A robotic mower's front wheels trail freely, each in a fork that swivels about an upright pin. This is the pin. Datum: underside of the fork's crown, z up.

- Fork: bore 7.9 mm from z = 0 to 17. Below it, a hexagonal recess 13.2 mm across flats and 3 mm deep. Pin and fork turn together.
- Chassis: two 608 bearings, bore 8 mm. The lower one's face is at z = 17, the upper one's top face at z = 51.
- The fork must not drop out when the mower is lifted; a DIN 6799 size 7 clip is available for the top.
- Within 7 mm of the pin's axis, the wheel stays at least 9 mm below the crown.
- Worst load: 127 N sideways at the wheel's axle, z = -51.
- Wet grass and rain. 30,000 a year.

The load bends the pin most at the lower bearing's centre, z = 20.5: 127 N × 71.5 mm = 9.1 N m. On a 7.96 mm shank that is about 183 MPa. Unhardened 23MnB4 breaks at roughly 500 MPa, but bends for good from its yield point, roughly 300 MPa; the pin stays below that by a factor of 1.6. It needs no hardening.

At 30,000 a year cold heading forms the pin in one blow, without cutting away bar. The hexagon is trimmed, the clip groove is rolled, and zinc protects it.

The 7.96 mm shank is a press fit in the fork's 7.9 mm bore, yet slides into the bearings. The head is 13 mm across flats, so the recess carries any twist. It is 4 mm high and stays clear of the wheel.

The groove starts at z = 51.1, just above the upper bearing. There the pin is only 7 mm thick, but that end sees no bending. Total shank length is 55 mm.

The part in OpenSCAD (millimetres):

```openscad
// Caster stem. The head's bearing face is z = 0.

$fn = 96;

RIM_Z = 150;
GROOVE_DEPTH = 3;
CASTER_BOSS_Z = [113, RIM_Z - GROOVE_DEPTH];
FORK_Z = 96;
STEM_D = 7.96;
STEM_HEAD = [13, 4];
STEM_GROOVE = [7, 0.95];
eps = 0.01;

function stem_length() = CASTER_BOSS_Z[1] + 4 - FORK_Z;

r = STEM_D / 2;
end = stem_length();
groove = CASTER_BOSS_Z[1] + 0.1 - FORK_Z;

module shank() {
    rotate_extrude()
        polygon([
            [0, -eps],
            [r, -eps],
            [r, groove],
            [STEM_GROOVE[0] / 2, groove],
            [STEM_GROOVE[0] / 2, groove + STEM_GROOVE[1]],
            [r, groove + STEM_GROOVE[1]],
            [r, end - 0.6],
            [r - 0.6, end],
            [0, end]
        ]);
}

module head() {
    translate([0, 0, -STEM_HEAD[1]])
        cylinder(h = STEM_HEAD[1], r = STEM_HEAD[0] / 2 / cos(30), $fn = 6);
}

union() {
    shank();
    head();
}
```
